A small spindle turns the code disc of a servo motor's encoder. A coupling drives it from the front. All positions run rearward from the spindle's front face.

The coupling slider has two dogs on opposite sides of the axis, for slots 4 and 5 mm wide. They enter 2.2 mm, need 0.3 mm beyond their tips and reach 12.5 mm radius.

Two 8 x 16 x 5 ball bearings sit at 7.1 to 12.1 and 13.0 to 18.0 mm. Their inner rings are bonded, without press force, and the first needs a shoulder. The disc's hub, bore 8.01 mm, sits from 18.0 to 21.6 mm; an M3 screw enters the spindle's rear end by 5.5 mm to hold it. A ring magnet for counting turns lies 1.5 mm beyond that end.

The front end runs in an opening of 27.4 mm diameter, whose floor lies at 4.9 mm. From there a 12.6 mm hole leads to the first bearing. Torque is 31 N mm, speed up to 3000 rpm, temperature about 90 °C. The part must not rust. 20,000 a year.

The spindle must hold both bearings true, so it is turned from bar and its bearing seat is ground. Stainless 303 cuts freely and resists rust. It is also practically non-magnetic, so it disturbs the counting magnet little.

One 7.98 mm diameter carries both bearings and the disc hub. The rings slip on with 0.02 mm for adhesive, so no pressing force marks the balls. A 10.2 mm neck stops the first inner ring without reaching the outer one.

The head is 24 mm in diameter and 4 mm thick. Its slots, 4 and 5 mm wide, are 2.5 mm deep and leave 1.5 mm behind them, ample for 31 N mm. An 8 mm recess in the middle gives the cutter somewhere to end and removes the step between the two widths. Lead-ins of 0.3 mm guide the dogs.

The rear end is tapped M3, 6.5 mm deep, 1 mm more than the screw enters.

CAD program (CadQuery, mm):

```python
"""Encoder spindle.

z points forward along the axis; the spindle's front face, from which the brief measures rearward, lies at z = -93.4.
"""

import math
import cadquery as cq

ROOT_R = 0.4
PITCH = {2.5: 0.45, 3: 0.5, 4: 0.7, 5: 0.8}
TAP_DRILL_POINT = 140
HUB_AT = -83
HUB_LONG = 8
COUPLING_D = 25
DOG_SLOTS = {1: 4, -1: 5}  # a narrow and a wide dog on each face, so that it goes together one way only
DOG_DEEP, DOG_PLAY = 2.5, 0.3  # end play at each face of the slider
SLOT_LEAD_IN = 0.3
SLIDER = 1.8
SLIDER_AT = HUB_AT - HUB_LONG - DOG_PLAY
SPINDLE_FRONT = SLIDER_AT - SLIDER - DOG_PLAY
SPINDLE_BEARING_AT = -100.5
SPINDLE_HEAD_D, SPINDLE_HEAD, SPINDLE_NECK_D, SPINDLE_RECESS_D = 24, 4, 10.2, 8
SPINDLE_D, SPINDLE_THREAD = 7.98, 6.5  # it slips through its bearings and is bonded, so no press loads the balls
DISC_AT = -115
SPINDLE_RELIEF = (SPINDLE_D - 0.3, SPINDLE_BEARING_AT - 1, 1)


def tap_drill(size, depth):
    """Diameter and full depth of the hole under a thread."""
    return size - PITCH[size], depth + 1.6 * PITCH[size]


def tapped_hole(size, depth, z):
    """A tapped hole that runs forward from z."""
    d, deep = tap_drill(size, depth)
    point = d / 2 / math.tan(math.radians(TAP_DRILL_POINT / 2))
    return (
        cq.Workplane("XZ", origin=(0, 0, z))
        .polyline([(0, 0), (size / 2, 0), (size / 2, depth), (d / 2, depth), (d / 2, deep), (0, deep + point)])
        .close()
        .revolve(360, (0, 0), (0, 1))
    )


def dog_slot(side, wide, z):
    """A slot with its lead-ins, cut rearward from z and running out along Y to the given side."""
    y = wide / 2
    half = [(y + SLOT_LEAD_IN, 0), (y, -SLOT_LEAD_IN), (y, -DOG_DEEP)]
    return (
        cq.Workplane("XZ", origin=(0, 0, z))
        .polyline(half + [(-u, v) for u, v in half[::-1]])
        .close()
        .extrude(-side * COUPLING_D)
    )


d, z, wide = SPINDLE_RELIEF
head_back = SPINDLE_FRONT - SPINDLE_HEAD
spindle = (
    cq.Workplane("XZ")
    .moveTo(0, DISC_AT)
    .lineTo(SPINDLE_D / 2 - 0.4, DISC_AT)
    .lineTo(SPINDLE_D / 2, DISC_AT + 0.4)
    .lineTo(SPINDLE_D / 2, z)
    .lineTo(d / 2, z)
    .lineTo(d / 2, z + wide)
    .lineTo(SPINDLE_NECK_D / 2, SPINDLE_BEARING_AT)
    .lineTo(SPINDLE_NECK_D / 2, head_back - ROOT_R)
    .tangentArcPoint((SPINDLE_NECK_D / 2 + ROOT_R, head_back), relative=False)
    .lineTo(SPINDLE_HEAD_D / 2 - 0.3, head_back)
    .lineTo(SPINDLE_HEAD_D / 2, head_back + 0.3)
    .lineTo(SPINDLE_HEAD_D / 2, SPINDLE_FRONT)
    .lineTo(0, SPINDLE_FRONT)
    .close()
    .revolve(360, (0, 0), (0, 1))
)

recess = cq.Workplane("XY", origin=(0, 0, SPINDLE_FRONT)).circle(SPINDLE_RECESS_D / 2).extrude(-DOG_DEEP)
spindle = spindle.cut(recess)
for side, slot_wide in DOG_SLOTS.items():
    spindle = spindle.cut(dog_slot(side, slot_wide, SPINDLE_FRONT))
spindle = spindle.cut(tapped_hole(3, SPINDLE_THREAD, DISC_AT))

result = spindle
```
